Two cameras tilt together behind an underwater vehicle's dome. Design what holds them; two a year.

Datum: the tilt axis, halfway between the cameras' sides.
- Pivots: 6 mm pins on the axis, glued in, one each side. The uprights' inner faces are 36 mm to starboard and 44 mm to port.
- Video camera, on top: 48 wide, 45 high, 320 g, held by a 1/4-inch screw 8 mm behind the axis.
- Still camera, hanging underneath: 50 wide, 24 high, 70 g, on two M3 screws 30 mm apart, 25 mm ahead of the axis.
- Gear wheel, to port: 5 mm thick, with two M3 screws 10 mm before and behind the axis.
- Travel: 45° each way, with a hard stop before 50°. The starboard upright is 24 mm wide, centred on the axis, and may serve as the stop.

A small motor drives it, so keep it balanced. Reflections in the dome spoil the picture.

A stock channel already has the right form: a floor for the cameras and two walls for the pivots. I saw 62 mm from 60 × 30 × 5 mm 6061 channel. Its 50 mm inside takes the 48 mm camera.

The axis lies 18 mm above the underside. The video camera's centre is then 9.5 mm above the axis and the still camera's 30 mm below. With the cradle's own 90 g, the whole balances in height to within about a millimetre; it stays nose-heavy.

Both pivot holes are reamed in line, 6.03 mm, which leaves a film's room for retaining compound. The port wall is tapped for the gear wheel. The still camera's screws are countersunk, so the video camera sits flat over them.

For the stops, two 4 mm pins press into the starboard wall, 20.9 mm before and behind the axis. They meet the upright's edges at 48°. A black coat over the anodising keeps reflections down.

The model, in build123d:

```python
"""Camera cradle. The origin is on the underside, 18 mm below the tilt axis; x points to port, y up and z forward.
The y values in CRADLE_Y, FOOT_SCREW_Y and STILL_SCREWS count aft from the tilt axis, so z is their negative."""

import math
from collections import namedtuple
from functools import cache
from build123d import *

def cos(degrees):
    return math.cos(math.radians(degrees))


Drilling = namedtuple("Drilling", "at along d depth size pitch thread sink ream", defaults=(0, 0, 0, 0, False))
COARSE = {3: 0.5, 4: 0.7, 5: 0.8, 6: 1, 8: 1.25, 10: 1.5}
PIN_GRIP = 0.02  # a dowel's hole is reamed so much under size
CLEAR = {3: 3.4, 4: 4.5, 5: 5.5, 6: 6.6, 8: 9}
EAST = (1, 0, 0)
WEST = (-1, 0, 0)
NORTH = (0, 1, 0)
SOUTH = (0, -1, 0)


def plain(at, along, d, depth, sink=0):
    return Drilling(at, along, d, depth, sink=sink)


def reamed(at, along, d, depth):
    return Drilling(at, along, d, depth, ream=True)


def tapped(at, along, size, thread, pitch=None):
    """Tapped over the length thread, and drilled three pitches deeper."""
    pitch = pitch or COARSE[size]
    return Drilling(at, along, round((size - pitch) * 20) / 20, thread + 3 * pitch, size, pitch, thread)


SIDES = (-1, 1)  # behind the tilt axis, before it
B686 = (6, 13, 5)
TILT_RANGE = 48
GLUE_PLAY = 0.03
UPRIGHT_R = 12
STOP_D = 4
CRADLE_W, CRADLE_H, CRADLE_T, CRADLE_Y, CRADLE_DROP = 60, 30, 5, (-35, 27), 18  # drop: tilt axis to the underside
TILT_SCREW_R, FOOT_SCREW_Y, STILL_SCREWS = 10, 8, [(-15, -25), (15, -25)]
CRADLE_HOLES = ([reamed((-CRADLE_W / 2, CRADLE_DROP, 0), EAST, B686[0] + GLUE_PLAY, CRADLE_W + 2), plain((0, 0, -FOOT_SCREW_Y), NORTH, CLEAR[6], CRADLE_T + 1)]
                + [tapped((CRADLE_W / 2, CRADLE_DROP, s * TILT_SCREW_R), WEST, 3, CRADLE_T + 1) for s in SIDES]
                + [plain((x, CRADLE_T, -y), SOUTH, CLEAR[3], CRADLE_T + 1, 6.9) for x, y in STILL_SCREWS])
TILT_STOP_Y = (UPRIGHT_R + STOP_D / 2) / cos(TILT_RANGE)
TILT_STOP_HOLES = [reamed((-CRADLE_W / 2, CRADLE_DROP, s * TILT_STOP_Y), EAST, STOP_D - PIN_GRIP, CRADLE_T + 2) for s in SIDES]


def corners(rows):
    """A half section's corners, each chamfer as its two ends."""
    points = []
    for before, here, after in zip(rows[-1:] + rows[:-1], rows, rows[1:] + rows[:1]):
        if len(here) == 2:
            points.append(here)
            continue
        for other in (before, after):
            share = here[2] / math.dist(here[:2], other[:2])
            points.append((here[0] + share * (other[0] - here[0]), here[1] + share * (other[1] - here[1])))
    return points


def section(rows):
    """The half section as a sketch on XZ, to be revolved about Z."""
    with BuildSketch(Plane.XZ) as sketch:
        with BuildLine():
            Polyline(*corners(rows), close=True)
        make_face()
    return sketch.sketch


@cache
def drilled_room(d, depth, size, thread, sink):
    """What drill, tap and countersink take away, down from z = 0."""
    mouth = (size or d) / 2
    rows = [(0, 0.5), (0, -depth - 0.3 * d), (d / 2, -depth)]
    if size:
        rows += [(d / 2, -thread), (mouth, -thread)]
    rows += [(mouth, mouth - sink / 2), (sink / 2, 0), (sink / 2, 0.5)] if sink else [(mouth, 0.5)]
    with BuildPart() as room:
        revolve(section(rows), Axis.Z)
    return room.part


def drill(holes):
    add([Plane(h.at, z_dir=-Vector(h.along)).location * drilled_room(h.d, h.depth, h.size, h.thread, h.sink) for h in holes], mode=Mode.SUBTRACT)


def channel(width, height, wall):
    """Stock channel with its back on the x axis."""
    with BuildSketch() as sketch:
        Rectangle(width, height, align=(Align.CENTER, Align.MIN))
        with Locations((0, wall)):
            Rectangle(width - 2 * wall, height, align=(Align.CENTER, Align.MIN), mode=Mode.SUBTRACT)
    return sketch.sketch


with BuildPart() as cradle:
    extrude(Pos(0, 0, -CRADLE_Y[1]) * channel(CRADLE_W, CRADLE_H, CRADLE_T), CRADLE_Y[1] - CRADLE_Y[0])
    drill(CRADLE_HOLES + TILT_STOP_HOLES)

result = cradle.part
```
